In each hull of a small boat an electric motor drives a propeller shaft through a flexible coupling. This part holds the motor and the shaft's tube in line, so that the drive can be run on the bench and then fitted whole.

Datum: the shaft axis at the motor's front face; distances run aft.
- Motor: 36 mm across, 170 g, 13 mm boss, two M3 threads 25 mm apart, level with the axis.
- Coupling: 12 mm across, from 5 to 23.5.
- Tube: a head 12 mm across from 24.7 to 43.7, then 8 mm across.
- Hull bosses: tops 24 mm below the axis, at ±24.5 mm, 9 and 21 aft, with 2.4 mm pilot holes.
- A bulkhead stands at 66.5.
- Coupling limits: 0.1 mm and 2 degrees out of line.
- Peak torque 0.10 N m; damp, greasy air.
- 8,000 a year.

Alignment decides this part. If motor and tube sat on separate mounts, their errors would add up against a 0.1 mm limit. Here one stepped core pin moulds all the bores on the axis: 13.05 mm for the motor's boss, 12.4 mm for the tube's head and 8.05 mm for the tube. They shrink going aft, so the pin pulls out forwards, and the tube goes in the same way through the motor's hole.

Glass-filled nylon is stiffer than ABS and stands grease. The motor's wall is 3 mm thick at the axis, with a gusset on each side against the weight of the overhung motor. Two walls, 3.5 mm thick at the foot and 14.8 mm from centre to centre, hold the tube, which is glued in. A low web joins them to the motor's wall and passes 2.5 mm under the coupling.

The base lies on the four bosses and takes 2.9 mm screws in 3.4 mm holes. The whole ends at 62 mm, short of the bulkhead.

CAD program (build123d, mm):

```python
"""Motor bracket. Y runs aft and Z up; the brief's datum, the shaft axis at the motor's front face, lies at X = 0, Y = 428, Z = 38."""

import math
from functools import cache
from build123d import *

HEIGHT = 270
DRAFT = 1.5
CLEAR = 3.4
SHAFT_Z = 38
POST_Y = 510
MOTOR_D = 35.8
MOTOR_Y = POST_Y - 82
MOTOR_BOSS = 13
MOTOR_PITCH = 25
MOTOR_SEAT = 3
BRACKET_T, BRACKET_Z, BRACKET_HALF, BRACKET_L = 3, 14, 29, 26
BRACKET_SCREW_X, BRACKET_SCREW_YS = 24.5, (MOTOR_Y + 9, MOTOR_Y + 21)
COUPLING_L = 18.5
COUPLING_Y = MOTOR_Y + 5
THRUST_WASHER, END_PLAY = (4.3, 12, 1), 0.1  # DIN 9021 M4
TUBE_D = 8
TUBE_HEAD = 12
TUBE_HEAD_L = 19
TUBE_Y = COUPLING_Y + COUPLING_L + THRUST_WASHER[2] + 2 * END_PLAY
SADDLE_W, SADDLE_YS = 16, (TUBE_Y + TUBE_HEAD_L + 1.2, TUBE_Y + 35)  # two walls of the bracket hold the tube in line with the motor


def tan(degrees):
    return math.tan(math.radians(degrees))


def across(y):
    """A plane that faces the bow, with the boat's X and Z."""
    return Plane.XZ.offset(-y)


def pad(x, y, width, length, radius, z0, z1, taper=DRAFT):
    """A rounded rectangle that has its size at z0 and narrows toward z1, or widens if the taper is negative."""
    grow = max(-abs(z1 - z0) * tan(taper), 0)
    wide, narrow = (z0, z1) if taper >= 0 else (z1, z0)
    with BuildPart() as part:
        with BuildSketch():
            size = (width + 2 * grow, length + 2 * grow)
            RectangleRounded(*size, radius + grow) if radius else Rectangle(*size)
        extrude(amount=abs(z1 - z0), taper=abs(taper))
    return Pos(x, y, wide) * Rot(X=0 if narrow > wide else 180) * part.part


def pin(x, y, d, z0, z1, taper=0.6):
    """A boss or a core pin that has its diameter at z0 and narrows toward z1."""
    base = Plane((x, y, z0), z_dir=(0, 0, z1 - z0))
    if not taper:
        return Solid.make_cylinder(d / 2, abs(z1 - z0), base)
    return Solid.make_cone(d / 2, d / 2 - abs(z1 - z0) * tan(taper), abs(z1 - z0), base)


def rod(x, z, d, y0, y1, taper=0):
    """The same along the boat."""
    base = Plane((x, y0, z), z_dir=(0, y1 - y0, 0), x_dir=(0, 0, -1))
    if not taper:
        return Solid.make_cylinder(d / 2, abs(y1 - y0), base)
    return Solid.make_cone(d / 2, d / 2 - abs(y1 - y0) * tan(taper), abs(y1 - y0), base)


def profile(points, x0, x1):
    """A side view (y, z), drawn across the boat."""
    with BuildPart() as part:
        with BuildSketch(Plane.YZ.offset(x0)):
            Polygon(*points, align=None)
        extrude(amount=x1 - x0, dir=(1, 0, 0))
    return part.part


def bracket_screws():
    return [(side * BRACKET_SCREW_X, y) for side in (1, -1) for y in BRACKET_SCREW_YS]


@cache
def make_motor_bracket():
    """It carries both motor and stern tube, in bores that one pin moulds, so that the drive is built and run on the bench."""
    top, end = BRACKET_Z + BRACKET_T, SADDLE_YS[-1] + 2.5
    with BuildPart() as bracket:
        add(pad(0, MOTOR_Y + BRACKET_L / 2 - 2, 2 * BRACKET_HALF, BRACKET_L + 4, 3, BRACKET_Z, top, 1))
        add(pad(0, (MOTOR_Y + end) / 2, SADDLE_W + 2, end - MOTOR_Y, 1, BRACKET_Z, top, 1))
        add(pad(0, MOTOR_Y, MOTOR_D + 6, 2 * MOTOR_SEAT + 0.44, 0, BRACKET_Z + 1, SHAFT_Z + 13, 0.6))
        add([pad(0, y, SADDLE_W, 3.5, 0, BRACKET_Z + 1, SHAFT_Z + 7.5, 0.6) for y in SADDLE_YS])
        add(pad(0, (MOTOR_Y + SADDLE_YS[-1]) / 2, 2.4, SADDLE_YS[-1] - MOTOR_Y, 0, BRACKET_Z + 1, SHAFT_Z - MOTOR_BOSS / 2 - 2, 0.6))
        for x in (19, -19):
            gusset = profile([(MOTOR_Y, top - 1), (MOTOR_Y + BRACKET_L - 2, top - 1), (MOTOR_Y + BRACKET_T, SHAFT_Z + 10), (MOTOR_Y, SHAFT_Z + 10)], x - 3, x + 3)
            add(gusset & pad(x, MOTOR_Y, 2.2, 3 * BRACKET_L, 0, BRACKET_Z, HEIGHT / 4, 0.6))
        split(bisect_by=across(MOTOR_Y), keep=Keep.BOTTOM)
        add(bracket_bores(), mode=Mode.SUBTRACT)
        add([pin(x, y, CLEAR, BRACKET_Z, top + 1, 0) for x, y in bracket_screws()], mode=Mode.SUBTRACT)
    return bracket.part


def bracket_bores():
    """The motor's boss and screws, a seat for the tube's head, and the tube."""
    bores = [(0, MOTOR_BOSS + 0.05, MOTOR_Y + 4), (MOTOR_PITCH / 2, CLEAR, MOTOR_Y + 4), (-MOTOR_PITCH / 2, CLEAR, MOTOR_Y + 4),
             (0, TUBE_HEAD + 0.4, TUBE_Y + TUBE_HEAD_L), (0, TUBE_D + 0.05, SADDLE_YS[-1] + 3)]
    return [rod(x, SHAFT_Z, d, MOTOR_Y - 1, end) for x, d, end in bores]


result = make_motor_bracket()
```
